- One of four posts that hold a gripper's plate 40 mm below its coupling, face to face. Datum: middle of the post, Z along it.
- Both neighbours have a round seat 6.5 mm across and 1.8 mm deep, with a 4.5 mm clearance hole behind it. All four posts enter their seats together.
- M4 screws come through both holes. They reach 8.5 mm past the upper face, and 7 mm past the lower one, measured from Z ±20.
- Load on one post in fast moves: 30 N along it and 5 N sideways.
- Tubes and sliding clamps pass close by: stay within 14 mm across.
- It has to be held against turning while the screws are tightened.
- 800 a year, for a damp hall wiped with mild cleaner.

Loads are small, so handling and thread size decide this post. An 8 mm bar leaves 2 mm of wall round an M4 thread. Held at both ends, it sees 5 N × 20 mm = 100 N mm. Over the tapped section's 47 mm³ that is about 2 MPa, so 6061-T6 is ample and light.

The shoulders stand 40 mm apart and set the plate's height. Beyond each, a pilot 6.2 mm across and 1.5 mm long enters the seat without touching its floor. The 0.3 mm of play lets all four go in at once.

With its pilot, each end has 11.5 mm of thread in a hole drilled 14 mm deep. The upper screw comes in 8.5 mm past the shoulder, 10 mm from the pilot's end, so it stays within the thread. Two flats, 7 mm across and 10 mm long, take a spanner. The post is turned and tapped from drawn bar; only the flats need milling.

The model, in CadQuery:

```python
"""Standoff."""

import math
import cadquery as cq

EDGE = 0.3  # usual edge break and lead-in
PITCH = {2: 0.4, 3: 0.5, 4: 0.7, 5: 0.8}  # coarse pitches by thread
DRILL_POINT = 140  # included angle of the drills
POST_D = 8
POST_L = 40
POST_FLATS = 7  # across the spanner flats
POST_FLAT_L = 10
POST_RAMP = 30  # degrees at which the flats run out
POST_PILOT_D = 6.5  # a pilot at each end
POST_PILOT_L = 1.5
POST_PLAY = 0.3  # four pilots enter their seats at once
POST_THREAD = 4
POST_THREAD_L = 11.5
POST_DRILL_L = 14


def tan(degrees):
    return math.tan(math.radians(degrees))


def tap_drill(thread):
    return round(thread - PITCH[thread], 2)


def point_length(d):
    return d / 2 / tan(DRILL_POINT / 2)


def turned(profile):
    """A solid of revolution about z from (radius, z) corners."""
    return cq.Workplane("XZ").polyline(profile).close().revolve(360, (0, 0, 0), (0, 1, 0))


def blind_hole(d, length, core, drilled):
    """A hole down from z = 0: d across for its length, then the drill's diameter and point."""
    step = [(d / 2, -length), (core / 2, -length)] if core < d else []
    return turned([(0, 0), (d / 2, 0), *step, (core / 2, -drilled), (0, -drilled - point_length(core))])


def tapped_hole(thread, length, drilled):
    return blind_hole(thread, length, tap_drill(thread), drilled)


pilot, end = (POST_PILOT_D - POST_PLAY) / 2, POST_L / 2 + POST_PILOT_L
half = [(POST_D / 2, POST_L / 2), (pilot, POST_L / 2), (pilot, end - EDGE), (pilot - EDGE, end), (0, end)]
flat, rise = POST_FLAT_L / 2, POST_D - POST_FLATS
run = rise / tan(POST_RAMP)

hole = tapped_hole(POST_THREAD, POST_THREAD_L, POST_DRILL_L).translate((0, 0, end))
spanner_flat = (
    cq.Workplane("XZ", origin=(POST_FLATS / 2, 0, 0))
    .polyline([(0, -flat), (rise, -flat - run), (rise, flat + run), (0, flat)])
    .close()
    .extrude(POST_D / 2, both=True)
)
post = (
    turned([(r, -z) for r, z in half[::-1]] + half)
    .cut(hole)
    .cut(hole.mirror("XY"))
    .cut(spanner_flat)
    .cut(spanner_flat.mirror("YZ"))
)

result = post
```
